Forty times a year we need the rear half of a shoulder fork. The joint's drive is held by the front half; this half only supports its back end on a ball bearing, which goes in during final assembly.

Origin on the joint's axis, x toward the torso, z aft from the plane of the bracket's rear face. The bearing is 17 x 26 x 5 mm, already pressed on a trunnion, at z 0 to 5. The drive's end, 68 mm across, turns 0.5 mm in front of the plane. The bracket's face covers x = 50 to 71.5 and is 68 mm wide, with M4 threads at (58, ±27.5) and 3 mm dowels at (58, ±8.5), 4 mm proud. The torso's side is at x = 72.

The bearing pushes across x with 240 N when the loaded arm is held out, and with 800 N at the drive's peak. The back is in full view.

This is a flat link between a bearing and two screws, so I laser-cut it from 6 mm 6061 and machine only the bearing's seat and the dowel sockets.

The seat goes 5.3 mm deep from the front, 0.03 mm over size for retaining compound: the cheek slides over the ring at the end, with no pressing force through the drive. A 0.7 mm lip with a 23 mm hole covers the ring's edge from behind, with 0.3 mm of play. In a seat only as deep as the ring, a drive just 0.1 mm too long would have the screws press on it through the bearing after all.

The disc is 86 mm across and hides the drive's end. It runs into a 68 mm tab, as wide as the bracket, which ends at x = 65, 7 mm from the torso. Two slots of 12 x 5 mm lie beside the screws.

At 800 N the moment at the screws is 800 x 0.058 = 46 N m. Two M4 screws hold about 2 x 600 x 0.0275 = 33 N m by friction, and the dowels, 17 mm apart, take the rest and the push itself, about 0.9 kN each. Their sockets are blind, so they don't show.

CAD program (FreeCAD, mm):

```python
"""Shoulder rear cheek."""

import FreeCAD as App
import Part
from FreeCAD import Vector

RING_BOND = 0.03  # on the seat of a thin bearing's outer ring, for retaining compound
DOWEL_SLIP = 3.02
DOWEL_L, DOWEL_IN = 10, 6  # its length, and how much of that is pressed in
LEAD = 0.5  # lead-in chamfer
CLEAR = {2: 2.4, 2.5: 2.9, 3: 3.4, 4: 4.5, 5: 5.5}
PLATE = 6  # the cheek's thickness
SUPPORT_OD = 26
SUPPORT_W = 5
SUPPORT_LIP = 23
SUPPORT_PLAY = 0.3  # between ring and lip, so that the screws don't press on a drive that comes out long
SUPPORT_SEAT = SUPPORT_OD + RING_BOND
DISC_R, TAB_L, TAB_W = 43, 65, 68
TAB_SCREW = (58, 27.5)
TAB_SLOT = (46, 12, 5)
TAB_DOWEL_Y = 8.5


def holes(spots, d, depth):
    """Holes into the underside."""
    return [Part.makeCylinder(d / 2, depth, Vector(x, y, 0)) for x, y in spots]


def seat_bore(d, depth):
    """A bore that fits, with its lead-in."""
    return holes([(0, 0)], d, depth) + [Part.makeCone(d / 2 + LEAD, d / 2, LEAD)]


def dowel_sockets(spots):
    """Blind holes that slip over them."""
    return holes(spots, DOWEL_SLIP, DOWEL_L - DOWEL_IN + 1)


def slot(x, y, length, width):
    """A slot along x, through the plate."""
    r = width / 2
    half = length / 2 - r
    body = Part.makeBox(2 * half, width, PLATE, Vector(x - half, y - r, 0))
    ends = [Part.makeCylinder(r, PLATE, Vector(x + s * half, y, 0)) for s in (-1, 1)]
    return body.multiFuse(ends).removeSplitter()


TAB_SCREWS = [(TAB_SCREW[0], s * TAB_SCREW[1]) for s in (-1, 1)]
TAB_DOWELS = [(TAB_SCREW[0], s * TAB_DOWEL_Y) for s in (-1, 1)]


def shoulder_plate():
    """The disc, and its tab along x toward the torso."""
    disc = Part.makeCylinder(DISC_R, PLATE)
    tab = Part.makeBox(TAB_L, TAB_W, PLATE, Vector(0, -TAB_W / 2, 0))
    plate = disc.fuse(tab).removeSplitter()
    corners = [
        e for e in plate.Edges
        if abs(e.CenterOfMass.z - PLATE / 2) < 0.01 and e.CenterOfMass.x > TAB_L - 0.01
        and abs(abs(e.CenterOfMass.y) - TAB_W / 2) < 0.01
    ]
    plate = plate.makeFillet(3, corners)
    necks = [
        e for e in plate.Edges
        if abs(e.CenterOfMass.z - PLATE / 2) < 0.01 and e.CenterOfMass.x < DISC_R
        and abs(abs(e.CenterOfMass.y) - TAB_W / 2) < 0.01
    ]
    plate = plate.makeFillet(10, necks)
    return plate.cut([slot(TAB_SLOT[0], y, *TAB_SLOT[1:]) for _, y in TAB_SCREWS])


def support_seat():
    return holes([(0, 0)], SUPPORT_LIP, PLATE) + seat_bore(SUPPORT_SEAT, SUPPORT_W + SUPPORT_PLAY)


part = shoulder_plate()
for tool in support_seat() + holes(TAB_SCREWS, CLEAR[4], PLATE) + dowel_sockets(TAB_DOWELS):
    part = part.cut(tool)

result = part.removeSplitter()
Part.show(result)
```
